A cable trough beside an overhead beam hangs on three frames, and this part stiffens the upper corner of each, where an upright post meets a level bar. Post and bar are 60 mm square steel tubes with 3 mm walls, set at 90° and already joined by a fillet weld in the corner; taking that corner as datum, the post's face runs down from it and the bar's underside runs inward, and a moving cable carrier passes 220 mm below the bar. Up to 70 kg hangs 195 mm inside the post's axis, the hall has oil mist, and 120 are needed a year.

The hanging load bends the corner with 70 × 9.81 × 0.195 = 134 Nm. A flat triangle in the plane of the frame takes this as push and pull along its edges, so I cut it from 8 mm S355 plate and weld it to both tubes.

With legs of 85 mm the force is about 134 / 0.085 = 1.6 kN, on weld edges 75 mm long. That is a light load, and the legs keep well above the passing carrier.

The plate's own corner is cut off by 10 mm each way, so that it clears the weld between post and bar. The two tips end in 10 mm flats, because a sharp tip would burn away in welding. The outline has only straight cuts, which a laser makes without tooling. It is painted together with the frame.

CAD program (CadQuery, mm):

```python
"""Frame gusset."""

import cadquery as cq

FRAME_GUSSET, FRAME_GUSSET_TOE, FRAME_GUSSET_T = 85, 10, 8


def frame_gusset():
    """Stiffens the corner between post and bar; its own corner is cut back to clear their weld."""
    leg, toe = FRAME_GUSSET, FRAME_GUSSET_TOE
    return (
        cq.Workplane("XY")
        .polyline([(0, -toe), (0, -leg), (toe, -leg), (leg, -toe), (leg, 0), (toe, 0)])
        .close()
        .extrude(FRAME_GUSSET_T)
    )


result = frame_gusset()
```
